The frame of a wheelbarrow joins wheel, tray, legs and handles; 100,000 are needed a year, for outdoor use, and our bender holds two dies, of 100 and 220 mm radius. Measured back from the axle and up from the ground, the axle (175 up) is clipped 14.7 mm below the frame's underside by M6 bolts 112 mm either side of the middle and, along the frame, 25 mm ahead of it, where the frame rises rearward at 27.5 degrees; the front cross member and legs share M6 bolts at 230 back, 154 either side, centre height 297, and the rear cross member grips it at 534 back, 202 either side, centre height 315; both cross members are welded to it. It carries 785 N centred 381 back, of which the hands may take 40% at a height of 500 to 650 mm, within 700 mm of width, and its front must clear a 350 x 84 mm tyre by 10 mm and touch the ground before the barrow is tilted 50 degrees.

The bolt positions on each side lie on one straight line in plan, opening by 9 degrees, so a single tube can run from hand to hand and close round the tyre. It needs no joint at the front, where it clears the tyre by 13 mm and touches down at 45 degrees.

The handles end 1,110 mm back. With the hands 40 mm from the ends they take 381/1,070 = 36%.

The tube is 28 x 1.5 mm. Its weakest section is at the drilled holes for the front cross member: 252 N x 230 mm over 537 mm³ gives 108 MPa. S355 leaves room for a bump that doubles or triples this. The nose, the first bend behind it and the grips use the 100 mm die, and the two bends under the tray use the 220 mm one. The 6.6 mm holes are drilled in a jig after bending, so that they stay round and in line. Powder coat follows welding.

CAD program (CadQuery, mm):

```python
"""Frame."""

from math import cos, radians, sin, tan
import cadquery as cq

TYRE_R = 175
CLIP_T = 2
CLIP_BOLT = 25
CLIP_EYE = 25.4
TUBE_D = 28
TUBE_WALL = 1.5
NOSE_SLOPE, FORK_SLOPE, DECK_SLOPE, RISE_SLOPE, GRIP_SLOPE = 12, 27.5, 3.5, 32, 16.5
FORK_AHEAD, FORK_L, DECK_L, RISE_L, GRIP_L = 49, 249, 450, 380, 182
TIGHT_R, EASY_R = 100, 220  # the two dies of the bender
SPLAY, APEX_X = 9, -740  # each rail opens by SPLAY from a point ahead of the nose
LEG_Y = 154
BOLT_HOLE = 6.6


def ahead(point, slope, length):
    """The point of the side view that lies so far along a slope."""
    return point + cq.Vector(cos(radians(slope)), 0, sin(radians(slope))) * length


def meet(a, slope_a, b, slope_b):
    """Where two sloping lines of the side view cross."""
    across = ahead(cq.Vector(), slope_b + 90, 1)
    return ahead(a, slope_a, (b - a).dot(across) / ahead(cq.Vector(), slope_a, 1).dot(across))


def station(point, slope):
    """A place whose x runs up the slope and whose z stands square on it."""
    return cq.Location(point) * cq.Location((0, 0, 0), (0, 1, 0), -slope)


def both_sides(place, y):
    return [cq.Location((0, side * y, 0)) * place for side in (-1, 1)]


def on_rail(point, side=1):
    return cq.Vector(point.x, side * (point.x - APEX_X) * RAIL_SPREAD, point.z)


def bend(before, corner, after, radius):
    """Start, middle and end of the arc that rounds a corner of the path."""
    back = (before - corner).normalized()
    on = (after - corner).normalized()
    half = back.getAngle(on) / 2
    reach = radius / tan(half)
    middle = corner + (back + on).normalized() * (radius / sin(half) - radius)
    return corner + back * reach, middle, corner + on * reach


RAIL_SPREAD = tan(radians(SPLAY)) / cos(radians(DECK_SLOPE))
AXLE = cq.Vector(0, 0, TYRE_R)
OVER_AXLE = ahead(AXLE, FORK_SLOPE + 90, CLIP_EYE / 2 + CLIP_T + TUBE_D / 2)
KINK = ahead(OVER_AXLE, FORK_SLOPE, -FORK_AHEAD)
APEX = meet(KINK, NOSE_SLOPE, cq.Vector(APEX_X, 0, 0), 90)
KNEE = ahead(KINK, FORK_SLOPE, FORK_L)
RISE = ahead(KNEE, DECK_SLOPE, DECK_L)
GRIP = ahead(RISE, RISE_SLOPE, RISE_L)
TIP = ahead(GRIP, GRIP_SLOPE, GRIP_L)
RAIL = [(KINK, TIGHT_R), (KNEE, EASY_R), (RISE, EASY_R), (GRIP, TIGHT_R)]
FRAME_POINTS = [on_rail(TIP, -1), *(on_rail(p, -1) for p, _ in RAIL[::-1]), APEX, *(on_rail(p) for p, _ in RAIL), on_rail(TIP)]
FRAME_RADII = [*(r for _, r in RAIL[::-1]), TIGHT_R, *(r for _, r in RAIL)]
FORK = station(OVER_AXLE, FORK_SLOPE) * cq.Location((-CLIP_BOLT, 0, TUBE_D / 2))
CLIP_Y = on_rail(ahead(OVER_AXLE, FORK_SLOPE, -CLIP_BOLT)).y
DECK = station(meet(KNEE, DECK_SLOPE, cq.Vector(APEX_X + LEG_Y / RAIL_SPREAD, 0, 0), 90), DECK_SLOPE) * cq.Location((0, 0, TUBE_D / 2))
FRAME_HOLES = both_sides(FORK, CLIP_Y) + both_sides(DECK, LEG_Y)

edges = []
start = FRAME_POINTS[0]
for before, corner, after, radius in zip(FRAME_POINTS, FRAME_POINTS[1:], FRAME_POINTS[2:], FRAME_RADII):
    bend_start, bend_middle, bend_end = bend(before, corner, after, radius)
    edges.append(cq.Edge.makeLine(start, bend_start))
    edges.append(cq.Edge.makeThreePointArc(bend_start, bend_middle, bend_end))
    start = bend_end
edges.append(cq.Edge.makeLine(start, FRAME_POINTS[-1]))
path = cq.Wire.assembleEdges(edges)

frame = (
    cq.Workplane(cq.Plane(origin=FRAME_POINTS[0], normal=FRAME_POINTS[1] - FRAME_POINTS[0]))
    .circle(TUBE_D / 2)
    .circle(TUBE_D / 2 - TUBE_WALL)
    .sweep(path, transition="transformed")
)

drill = cq.Solid.makeCylinder(BOLT_HOLE / 2, TUBE_D + 1, cq.Vector(0, 0, 0), cq.Vector(0, 0, -1))
for place in FRAME_HOLES:
    frame = frame.cut(cq.Workplane(obj=drill.moved(place)))

result = frame
```
